Rollers squeeze a silicone tube in a bench pump, three to a pump, so 6,000 a year. Measure from the roller's own axis and middle.

1. It runs on two bearings, 15 mm outside and 5 mm wide, whose outer faces lie 16.5 mm to each side of the middle. Their outer rings turn with it.
2. A pin with a 7.94 mm collar passes between the bearings.
3. Its axis circles at 26 mm radius. A fixed track at 39.6 mm leaves 3.6 mm for the flattened tube, which is about 22 mm wide and may wander.
4. The end pieces beside it are 34.2 mm apart and must not be touched.
5. Up to 145 N from the tube, 2,160 rpm on the pin.
6. The surface must not wear the tube, and must stand water and ethanol.

The track and the 3.6 mm gap fix the outside at 20 mm. Stainless 303 stands the wet and turns to a smooth surface, so the roller is turned from bar and needs no coating.

At 33 mm long it is 5.5 mm wider than the flattened tube on each side, and 0.6 mm clear of each end piece. A 0.4 mm chamfer takes the sharp rim off, for a tube that wanders that far.

Each end has a seat 5 mm deep and 14.99 mm wide, a light press for the bearing's outer ring, which ends flush. The wall round it is 2.5 mm. Between the seats the bore is 13 mm: that leaves a 1 mm shoulder for each bearing and 2.5 mm of room round the pin's collar. The roller is the same from both ends.

The part in FreeCAD (millimetres):

```python
"""Roller."""

import FreeCAD as App
import Part
from FreeCAD import Vector

SIDES = (-1, 1)
ROLLER_D = 20
ROLLER_L = 33
ROLLER_BORE = 13
ROLLER_BEARING = (6, 8.9, 15, 5)
BEARING_FIT = 0.01

roller = Part.makeCylinder(ROLLER_D / 2, ROLLER_L, Vector(0, 0, -ROLLER_L / 2))
roller = roller.makeChamfer(0.4, [e for e in roller.Edges if isinstance(e.Curve, Part.Circle)])
roller = roller.cut(Part.makeCylinder(ROLLER_BORE / 2, ROLLER_L + 2, Vector(0, 0, -ROLLER_L / 2 - 1)))
for s in SIDES:
    roller = roller.cut(Part.makeCylinder(
        (ROLLER_BEARING[2] - BEARING_FIT) / 2,
        2 * ROLLER_BEARING[3],
        Vector(0, 0, s * ROLLER_L / 2 - ROLLER_BEARING[3]),
    ))

result = roller
Part.show(result)
```
